- Anchors one hook of a tension spring on a plate; ten are used in each instrument.
- Datum: the plate's face.
- Stands in a reamed 3.00 mm hole. The thinnest plate is 3 mm thick, and nothing may stick out behind it.
- Springs: wire 0.5 to 1.2 mm, coils up to 7.5 mm outside. The coils must not rub on the plate beside the post.
- Pull: up to 50 N, square to the post.
- In the tightest place, another surface lies 9.5 mm from the plate's face.
- Works beside optics: no rust, flakes or grease.
- 10,000 a year.

At 10,000 a year one common post is worth having, so the strongest spring sizes it. It is turned from 303 stainless bar, which cuts freely and needs no coating that could flake.

The pin is 3.03 mm in a 3.00 mm hole, an interference of 0.03 mm, with a tapered tip to start it straight. It is 3 mm long, flush with the back of the thinnest plate. The 4 mm body gives a shoulder that sets the height.

A groove 1.3 mm wide takes the 1.2 mm wire. Its middle is 4.5 mm above the plate, so a coil of 3.75 mm radius clears the face by 0.75 mm at the post. The groove is 0.6 mm deep and leaves a 2.8 mm core.

The pin's root is the weakest section: 50 N × 4.5 mm / 2.73 mm³ = 82 MPa, which 303 bears easily. The post ends at 6.5 mm, 3 mm short of the nearest surface.

The model, in CadQuery:

```python
"""Spring post."""

import cadquery as cq


def about(middle, size):
    return middle - size / 2, middle + size / 2


POST_D, POST_PIN, POST_H, HOOK_H = 4, 3, 6.5, 4.5


def turned(*profile):
    """A body of revolution about z, from its (radius, z) corners."""
    return cq.Workplane("XZ").polyline(profile).close().revolve(360, (0, 0), (0, 1))


HOOK_GROOVE, POST_FIT = (1.3, 0.6), POST_PIN / 2 + 0.015
POST_PROFILE = [(POST_FIT - 0.2, -3), (POST_FIT, -2.5), (POST_FIT, 0), (POST_D / 2, 0)]

r, (low, high), root = POST_D / 2, about(HOOK_H, HOOK_GROOVE[0]), POST_D / 2 - HOOK_GROOVE[1]

result = turned((0, -3), *POST_PROFILE, (r, low), (root, low), (root, high), (r, high), (r, POST_H), (0, POST_H))
```
